Between motor and tilt axis of a robot's wrist, an idler passes torque from a wheel to a pinion. This is the hollow shaft that joins them. Lengths run from its inner thrust face.

- The pinion drives a final wheel of 100 teeth, module 1.5, profile shift −0.3, whose teeth lie from 0 to 14 mm. Ratio 100:17, centres 87.7 mm apart.
- A separate wheel of 67 mm outside diameter sits from 16 to 23.9 mm and must not slip or tilt.
- The shaft turns on a fixed 10 mm pin, on two needle cages of 14 mm outside diameter, 13 and 10 mm long, which run directly in it.
- A collar at 24 mm closes the space.
- Torque: 23 Nm rated, 46 Nm peak, both ways, at 245 rpm in oil.
- Teeth can't be ground; bores and seats can.
- 1,500 a year.

The large wheel sits right beside the pinion, so a hob couldn't run out if both were one piece. I let the pinion's 17 teeth run from end to end instead. From 16 mm on they are turned down to 26 mm and serve as the spline on which the wheel is pressed. One hobbing pass cuts both, and no key weakens the thin hub.

Module 1.5 matches the final wheel. A profile shift of +0.3 thickens the small pinion's roots and balances the wheel's −0.3, so the centre distance stays. The peak force on the teeth is 46 Nm / 12.75 mm = 3.6 kN.

The steel is 16MnCr5, case hardened, because needles run in the bore and the flanks bear about 1,500 MPa at peak. The flanks stay as hobbed. The 14 mm bore leaves 4.3 mm under the tooth roots. Bore and spline diameter are ground afterwards. Grinding can't reach into a sharp corner at the shoulder at 16 mm, and the wheel wouldn't sit flat. So a relief 1 mm wide and 0.2 mm deep is turned there first, which leaves 6.6 mm of seat up to the end's chamfer. The wheel's press fit closes the bore, but only from 17 mm on, by about 0.01 mm. If the bore were ground 0.02 mm over size beforehand, 14.02 mm would stay under the pinion, where the long cage runs, just over the 14.017 mm that G6 allows. So the bore keeps some stock and is ground to 14 G6 once the wheel is on; it is drawn at 14.01 mm. At 23.9 mm the shaft has 0.1 mm of end play.

The part in build123d (millimetres):

```python
"""Idler shaft. The pinion's teeth run on, cut down, as the spline onto which the idler wheel is pressed. The inner thrust face is at z = 63."""

import math
from collections import namedtuple
from build123d import *

Flat = namedtuple("Flat", "name at outline stock band", defaults=(4, 0))
Pocket = namedtuple("Pocket", "name at outline depth stock band", defaults=(0, 0))
Bore = namedtuple("Bore", "name at d depth cored lead stock", defaults=(0, 0, 0))
Spotfaces = namedtuple("Spotfaces", "name at spots d stock")
Contour = namedtuple("Contour", "name at outline depth stock")
Groove = namedtuple("Groove", "name at outline width depth", defaults=(2, 1.15))  # for a 1.5 mm O-ring
Turned = namedtuple("Turned", "outside inside", defaults=((),))
Spur = namedtuple("Spur", "module teeth z0 z1 shift", defaults=(0,))
Bearing = namedtuple("Bearing", "bore outside width")
PITCH = {3: 0.5, 4: 0.7, 5: 0.8, 6: 1, 8: 1.25, 10: 1.5, 12: 1.75, 16: 2}
TIGHT = 0.03
BACKLASH = 0.06
SEAL_LEAD = (1.75, 3.5)


def up(z):
    return Pos(0, 0, z)


def polar(r, angle, x=0, y=0):
    return x + r * math.cos(math.radians(angle)), y + r * math.sin(math.radians(angle))


def disc(d, x=0, y=0):
    return [(x, y, d / 2)]


def grown(outline, by):
    return [(x, y, r + by) for x, y, r in outline]


def steps(z, *lands, edge=0.5, way=1):
    """The (radius, z) line of a stepped shaft from z on; a land is (diameter, where it ends). Open corners are chamfered; a seal's track has a cone at its "start" or "end"."""
    line = []
    for k, (d, end, *lead) in enumerate(lands):
        drops = [way * (d - lands[j][0]) / 2 if 0 <= j < len(lands) else 2 * edge for j in (k - 1, k + 1)]
        first, last = (SEAL_LEAD if side in lead else (edge, edge) if drop > edge + 0.1 and end - z > 2 * edge else (0, 0) for side, drop in zip(("start", "end"), drops))
        line += [(d / 2 - way * first[0], z), (d / 2, z + first[1]), (d / 2, end - last[1]), (d / 2 - way * last[0], end)]
        z = end
    return tuple(dict.fromkeys(line))


def bores(z, *lands, edge=0.5):
    return steps(z, *lands, edge=edge, way=-1)


def tip(gear):
    return gear.module * (gear.teeth + 2 + 2 * gear.shift)


IDLER_WHEEL = Spur(1.25, 52, 79, 86.9, -0.2)
IDLER_PINION = Spur(1.5, 17, 63, 79, 0.3)
IDLER_TEETH = IDLER_PINION._replace(z1=IDLER_WHEEL.z1)
SPLINE_D = 26
SEAT_RELIEF = (1, 0.2)  # width and depth of the relief at the shoulder, where the grinding of the spline's seat runs out
LONG_CAGE = Bearing(10, 14, 13)
IDLER_RACE = LONG_CAGE.outside + 0.01  # 14 G6, ground once the wheel is pressed on
IDLER_SHAFT = Turned(steps(IDLER_PINION.z0, (tip(IDLER_PINION), IDLER_PINION.z1), (SPLINE_D + TIGHT - 2 * SEAT_RELIEF[1], IDLER_PINION.z1 + SEAT_RELIEF[0]), (SPLINE_D + TIGHT, IDLER_WHEEL.z1), edge=0.3), bores(IDLER_PINION.z0, (IDLER_RACE, IDLER_WHEEL.z1), edge=0.3))


def corners(outline):
    """Start, middle and end of each arc of an outline."""
    normals = [math.degrees(math.atan2(b[1] - a[1], b[0] - a[0]) - math.acos((a[2] - b[2]) / math.dist(a[:2], b[:2])))
               for a, b in zip(outline, outline[1:] + outline[:1])]
    arcs = []
    for (x, y, r), before, after in zip(outline, normals[-1:] + normals, normals):
        turn = (after - before) % 360 if r > 0 else -((before - after) % 360)
        arcs.append([polar(r, before + turn * share, x, y) for share in (0, 0.5, 1)])
    return arcs


def sketch_of(outline, at=Pos()):
    if len(outline) == 1:
        edges = [Edge.make_circle(outline[0][2], Plane((*outline[0][:2], 0)))]
    else:
        arcs = corners(outline)
        edges = [edge for arc, following in zip(arcs, arcs[1:] + arcs[:1]) for edge in (Edge.make_three_point_arc(*arc), Edge.make_line(arc[2], following[0]))]
    return Face(Wire(edges)).moved(at)


def prism(outline, z0, z1, at=Pos()):
    return Solid.extrude(sketch_of(outline, up(z0)), (0, 0, z1 - z0)).moved(at)


def rod(d, z0, z1, at=Pos()):
    return prism(disc(d), z0, z1, at)


def half_section(points):
    """The face through (radius, z) points; a third number rounds that corner, and a list of points is a smooth curve."""
    runs = [[Vector(p[0], 0, p[1]) for p in (item if isinstance(item, list) else [item])] for item in points]
    edges = [Edge.make_spline(run) for run in runs if len(run) > 1] + [Edge.make_line(a[-1], b[0]) for a, b in zip(runs, runs[1:] + runs[:1])]
    face = Face(Wire(edges))
    for r, z, radius in (p for p in points if isinstance(p, tuple) and len(p) == 3):
        face = face.fillet_2d(radius, [face.vertices().sort_by_distance((r, 0, z))[0]])
    return face


def revolved(points, at=Pos()):
    return Solid.revolve(half_section(points), 360, Axis.Z).moved(at)


def turned_section(piece):
    inside = piece.inside or ((0, piece.outside[0][1]), (0, piece.outside[-1][1]))
    return half_section([*piece.outside, *inside[::-1]])


def drill_depth(holes):
    """How deep the drill's full diameter goes under a thread or a reamed hole."""
    if holes.through:
        return holes.depth
    return holes.depth + {"tap": 2.5 * PITCH.get(holes.d, 0), "ream": 0.6, "drill": 0}[holes.kind]


def drill_size(holes):
    return {"tap": round(holes.d - PITCH.get(holes.d, 0) + 0.01, 1), "ream": holes.d - 0.2, "drill": holes.d}[holes.kind]


def machine(features):
    """Cuts faces, pockets, bores and holes into the part that is being built."""
    for f in features:
        if isinstance(f, Flat):
            cuts = [prism(f.outline, 0, f.stock, f.at)]
        elif isinstance(f, Pocket):
            cuts = [prism(f.outline, -f.depth, f.stock, f.at)]
        elif isinstance(f, Bore):
            mouth = [(f.d / 2, -f.lead), (f.d / 2 + f.lead, 0)] if f.lead else [(f.d / 2, f.stock)]
            cuts = [revolved([(0, -f.depth), (f.d / 2, -f.depth), *mouth, (0, f.stock)], f.at)]
        elif isinstance(f, Contour):
            cuts = [prism(grown(f.outline, f.stock), -f.depth, 1, f.at) - prism(f.outline, -f.depth, 1, f.at)]
        elif isinstance(f, Groove):
            cuts = [prism(grown(f.outline, f.width / 2), -f.depth, 0, f.at) - prism(grown(f.outline, -f.width / 2), -f.depth, 0, f.at)]
        elif isinstance(f, Spotfaces):
            cuts = [rod(f.d, 0, f.stock, f.at * Pos(*spot)) for spot in f.spots]
        else:
            r, deep = drill_size(f) / 2, drill_depth(f)
            floor = [(0, -deep)] if f.through else [(0, -deep - r * math.tan(math.radians(20))), (r, -deep), (r, -f.depth)]
            hole = revolved(list(dict.fromkeys([*floor, (f.d / 2, -f.depth), (f.d / 2, 0), (0, 0)])))
            cuts = [hole.moved(f.at * Pos(*spot)) for spot in f.spots]
        add(cuts, mode=Mode.SUBTRACT)


def flank(module, teeth, shift, top):
    """(radius, half the tooth's angle) along a 20 degree involute flank, from the root to shift + top modules over the pitch circle."""
    pitch, pressure = module * teeth / 2, math.radians(20)
    base, root, end = pitch * math.cos(pressure), pitch + module * (shift - 1.25), pitch + module * (shift + top)
    half = (module * (math.pi / 2 + 2 * shift * math.tan(pressure)) - BACKLASH) / (2 * pitch) + math.tan(pressure) - pressure
    start = max(base, root)
    radii = [start + (end - start) * share for share in (0, 0.4, 1)]
    line = [(r, math.degrees(half - math.tan(a := math.acos(base / r)) + a)) for r in radii]
    return [(root, line[0][1])] + line if start - root > 0.05 else line


def tooth_sketch(g):
    """All teeth of a spur gear at its lower face, one of them on +x."""
    line, edges = flank(g.module, g.teeth, g.shift, 1.05), []
    for k in range(g.teeth):
        angle = 360 * k / g.teeth
        rising, falling = [polar(r, angle - a) for r, a in line], [polar(r, angle + a) for r, a in line[::-1]]
        edges += [Edge.make_line(*rising[:2])] if len(line) == 4 else []
        edges += [Edge.make_three_point_arc(*rising[-3:]), Edge.make_line(rising[-1], falling[0]), Edge.make_three_point_arc(*falling[:3])]
        edges += [Edge.make_line(*falling[2:])] if len(line) == 4 else []
        edges.append(Edge.make_line(falling[-1], polar(line[0][0], angle + 360 / g.teeth - line[0][1])))
    return Face(Wire.make_circle(tip(g) / 2 + 2), [Wire(edges)]).moved(up(g.z0))


def cut_spur_teeth(g):
    extrude(tooth_sketch(g), amount=g.z1 - g.z0, dir=(0, 0, 1), mode=Mode.SUBTRACT)


blank = IDLER_SHAFT
gear = IDLER_TEETH
cuts = []

with BuildPart() as shaft:
    revolve(turned_section(blank), Axis.Z)
    machine(cuts)
    cut_spur_teeth(gear)

result = shaft.part
```
